At the bottom of a torch lifter, one part locates two guide rods of 16 mm diameter, 38 mm either side of a ball screw, and steadies the screw's lower end in a 608 bearing (8 x 22 x 7 mm) that must be free to move endwise. The lifter's mounting plate stands 31 mm behind the screw's axis and holds the part by two M5 screws at ±45 mm, 8 mm above its underside; a switch barrel travels past 29 mm in front of the axis, and 16 mm below the part a cover begins. If the drive overruns, the slide lands on rubber rings round the rods with up to 1,400 N; metal dust gets in, and 120 sets are built a year.

Rods and screw must stay parallel, so their three seats belong in one piece, bored in one set-up. I mill it from 6061, 116 x 53 x 16 mm, then tumble and anodise it.

The rod seats are 16.02 mm and 8 mm deep. Their blind floors set the rods' height, and 8 mm of metal remains underneath. The bearing's seat is 22.01 mm, a sliding fit, so the screw can lengthen as it warms without loading the bearing. A 17 mm hole below keeps metal away from the bearing's inner ring. All three seats have a lead-in.

The front face stops 22 mm from the axis, 7 mm short of the passing switch.

An overrun tries to tip the block off the plate: 1,400 x 31 = 43 N·m. The two M5 screws sit 8 mm above the lower edge, so each is pulled with about 2.7 kN. Threads 14 mm deep carry that in aluminium.

The part in CadQuery (millimetres):

```python
"""Foot block. The mounting plate stands behind it, toward -y, though that way is named FRONT here; the switch passes on the +y side."""

import cadquery as cq

FRONT = (0, -1, 0)


def row(count, pitch):
    return [(k - (count - 1) / 2) * pitch for k in range(count)]


PITCH = {3: 0.5, 4: 0.7, 5: 0.8, 6: 1, 8: 1.25, 10: 1.5, 20: 2.5}  # ISO 261
LEAD_IN = 0.5
SCREW_OUT = 31
LIFTER_W = 116
LIFTER_HALF = 22
FOOT_BLOCK_H = 16
ROD_D = 16
RODS = row(2, 76)
ROD_SEAT = 8
BLOCK_SCREWS = row(2, 90)
SCREW_BEARING_D = 22
SCREW_BEARING_W = 7
SCREW_BEARING_SLIP = SCREW_BEARING_D + 0.01
ROD_BORE = ROD_D + 0.02
SCREW_CLEAR = 17


def blind_taps(work, points, d, deep):
    """Tapped holes, drilled three pitches deeper."""
    return (
        work.pushPoints(points)
        .hole(d, deep)
        .pushPoints(points)
        .hole(round(d - PITCH[d], 1), deep + 3 * PITCH[d])
    )


def lifter_block(high, reach=LIFTER_HALF):
    """A cross block of the lifter, screwed to the base from behind."""
    block = (
        cq.Workplane("XY", origin=(0, -SCREW_OUT, 0))
        .box(LIFTER_W, SCREW_OUT + reach, high, centered=(True, False, False))
        .edges("|Z")
        .fillet(2)
    )
    back = cq.Workplane(cq.Plane((0, -SCREW_OUT, high / 2), (1, 0, 0), FRONT))
    return blind_taps(block.copyWorkplane(back), [(x, 0) for x in BLOCK_SCREWS], 5, 14)


top = FOOT_BLOCK_H
foot = (
    lifter_block(top)
    .copyWorkplane(cq.Workplane("XY", origin=(0, 0, top)))
    .pushPoints([(x, 0) for x in RODS])
    .hole(ROD_BORE, ROD_SEAT)
    .pushPoints([(0, 0)])
    .hole(SCREW_BEARING_SLIP, SCREW_BEARING_W + LEAD_IN)  # this bearing floats
    .pushPoints([(0, 0)])
    .hole(SCREW_CLEAR, top)
)

# lead-ins of the three bores
foot = foot.faces(">Z").edges("%CIRCLE").filter(lambda e: e.IsClosed()).chamfer(LEAD_IN)

result = foot
```
